Three leads, up to 2.8 mm thick each, rise along the wall of a robot joint past a spinning steel brake star. They must never touch it. One part must fit three joint sizes. Heights are from the mounting plate's underside, distances from the floor of a notch in its edge.

- Plate: 3 mm thick; notch 17 mm wide; a 4 mm hole whose near edge lies 4.6 mm behind the notch's floor.
- Star: its lower face is 11.5 mm below; its tips turn at least 1.0 mm inside the notch's floor.
- Housing wall: at least 8.3 mm outside the notch's floor.
- Circuit board: 15 to 16.6 mm above, with a similar notch.
- A 2.5 mm cable tie, centred 19.85 mm above, holds the leads to this part.
- Fitted by hand without tools; flame retardant.
- 36,000 a year.

At 36,000 a year, a snap-on part with a channel and a tongue is a job for injection moulding. PA6 V0 is tough enough to snap and resists flame.

The 1.2 mm floor stands between star and leads. Two cheeks, 6 mm high and 11.6 mm apart, make a channel that the housing's wall closes. A lip reaches in below the star, with a 1.2 mm gap, and keeps slack leads from rising into it.

Two jaws straddle the plate, and their 0.5 mm barbs catch in its hole. Each bends about 0.45 mm over 5 mm: 1.5 × 1.2 × 0.45 / 5² = 3.2% strain, for one quick snap. Above the board a 9 mm tongue narrows to 6 mm, so the tie can't slip off.

The mould parts on the channel's floor, without slides. A steel finger forms the barbs' backs through a window. The window is 2.6 mm wide and the barbs 2 mm, so the finger can taper and doesn't gall.

CAD program (build123d, mm):

```python
"""Lead guard. A channel that leads wires past the brake star, and with the housing's wall shuts them in. Its z points outward from the channel's floor, which lies 1.2 outside the notch's floor, and its x points down from the plate's underside, toward the star.
Two jaws straddle the plate in its notch and snap into a hole, a lip reaches in under the star, and a tongue rises through the board for the cable tie."""

from build123d import *

PLATE_T = 3
PLATE_LIFT = 11.5
SPACER = 12
BOARD_T = 1.6
GUARD_W = 14
GUARD_WALL = 1.2
GUARD_REACH = 6
GUARD_GAP = 1.2
GUARD_PLAY = 0.05
GUARD_DRAFT = 0.5
BARB = 0.5
BARB_W = 2
BARB_AT = 5
BARB_WINDOW = 2.6  # wider than the barbs, so that the mould's finger tapers toward them
TONGUE_W = 9
TONGUE_NECK = 6
TIE_W = 2.5
TIE_LIFT = 3.25


def turn(angle):
    return Rot(0, 0, angle)


def outline(*corners, plane=Plane.XY):
    """A closed sketch. A corner's third number is its chamfer, or its radius if negative."""
    points, rounds = [], []
    for before, here, after in zip(corners[-1:] + corners[:-1], corners, corners[1:] + corners[:1]):
        at, size = Vector(here[:2]), here[2] if len(here) > 2 else 0
        points += [at + (Vector(p[:2]) - at).normalized() * size for p in (before, after)] if size > 0 else [at]
        rounds += [(at, -size)] * (size < 0)
    if sum(p.cross(q).Z for p, q in zip(points, points[1:] + points[:1])) < 0:
        points.reverse()
    with BuildSketch(plane) as sketch:
        Polygon(*points, align=None)
        for at, radius in rounds:
            fillet(sketch.vertices().sort_by_distance(at)[0], radius)
    return sketch.sketch


t, half, tongue = GUARD_WALL, GUARD_W / 2, TONGUE_W / 2
foot, shoulder, tie = PLATE_LIFT + GUARD_GAP + t, 1 - PLATE_T - SPACER, -PLATE_T - SPACER - BOARD_T - TIE_LIFT
end, jaw = tie - TIE_W / 2 - 1.5, PLATE_T / 2 + GUARD_PLAY
barb = outline((jaw + t / 2, -BARB_AT), (jaw - BARB, -BARB_AT), (jaw + 0.1, -GUARD_REACH), (jaw + t / 2, -GUARD_REACH), plane=Plane.XZ)
with BuildPart() as guard:
    with BuildSketch():
        add(outline((foot, -half), (foot, half), (shoulder, half, -1), (shoulder, tongue, -1), (end, tongue, -0.5), (end, -tongue, -0.5), (shoulder, -tongue, -1), (shoulder, -half, -1)))
        with Locations((tie, -tongue), (tie, tongue)):
            Rectangle(TIE_W + 0.5, TONGUE_W - TONGUE_NECK, mode=Mode.SUBTRACT)
        with Locations((-PLATE_T / 2, 0)):  # the mould reaches the barbs through this window
            Rectangle(2 * jaw, BARB_WINDOW, mode=Mode.SUBTRACT)
    extrude(amount=-t)
    with BuildSketch(Plane.XY.offset(-t)):  # lip and jaws
        with Locations((foot - t / 2, 0), *[(side * (jaw + t / 2) - PLATE_T / 2, 0) for side in (-1, 1)]):
            Rectangle(t, GUARD_W)
    extrude(amount=-GUARD_REACH, taper=GUARD_DRAFT)
    for angle in (0, 180):
        extrude(Pos(-PLATE_T / 2, 0, -t) * turn(angle) * barb, BARB_W / 2, both=True)
    fillet(guard.edges().filter_by(Axis.Y).sort_by_distance((foot, 0, 0))[0], t - 0.1)
    with BuildSketch():  # cheeks
        with Locations(*[((foot + shoulder) / 2, side * (half - t / 2)) for side in (-1, 1)]):
            SlotOverall(foot - shoulder - 2 * t, t)
    extrude(amount=GUARD_REACH, taper=GUARD_DRAFT)

result = guard.part
```
